A tabletop gas cooker stands on four rubber feet, and this part joins each foot to the housing. The foot is 20 mm across and is held by an M4 screw from below; the screw's axis and the foot's top face are the datum. The housing is 1 mm mild steel. Its rounded corner has an inside radius of 39 mm about an axis 26 mm from the screw, so the wall passes 13 mm from the screw on the far side. These distances hold 2.5 mm above the foot's top face: the housing's walls lean in by 2.5° as they rise, which brings the corner 0.06 mm nearer to the screw with each millimetre of height. With a full wok the cooker presses 66 N on each foot, and 132 N on each of two if it rocks on an uneven table. Rain splashes up here. The yearly need is 16,000, and the four must hold the feet level.

The foot hangs 13 mm inside the wall, so the part is a short cantilever, and a flat plate is enough. At 2.5 mm thick and 25 mm wide, the rocking load gives 132 × 13 / (25 × 2.5² / 6) = 66 MPa at the wall. A 1.5 mm plate would see 183 MPa, too close to the yield of mild sheet.

The outer edge is an arc of 38.95 mm radius, which leaves 0.05 mm to the corner at the plate's upper face and, as the wall leans, 0.2 mm at the lower one. A short TIG seam bridges either. The inner end is a half circle round the screw, wider than the foot. The hole, 5.4 mm, takes an M4 clinch nut on top, as the screw comes from below. The welding jig can pick up all four plates by these nuts, which sets the feet level.

Being flat, the plate is one stroke of a simple stamping tool in DC01. It is welded in before the housing is powder coated, so the seam is covered too.

The model, in CadQuery:

```python
"""Foot bracket."""

import math

import cadquery as cq

CORNER_R = 40
SHEET = 1
M3, M4 = 3, 4
CLINCH_HOLE = {M3: 4.2, M4: 5.4}
GUSSET_T, GUSSET_W, WELD_GAP = 2.5, 25, 0.05
FOOT_AT = 26

half_w = GUSSET_W / 2
end_r = CORNER_R - SHEET - WELD_GAP
corner_x = math.sqrt(end_r**2 - half_w**2) - FOOT_AT

gusset = (
    cq.Workplane("XY")
    .moveTo(0, -half_w)
    .lineTo(corner_x, -half_w)
    .threePointArc((end_r - FOOT_AT, 0), (corner_x, half_w))
    .lineTo(0, half_w)
    .threePointArc((-half_w, 0), (0, -half_w))
    .close()
    .extrude(GUSSET_T)
    .edges("|Z")
    .edges(">X")
    .fillet(1)
    .faces(">Z")
    .workplane(origin=(0, 0, 0))
    .hole(CLINCH_HOLE[M4])
)

result = gusset
```
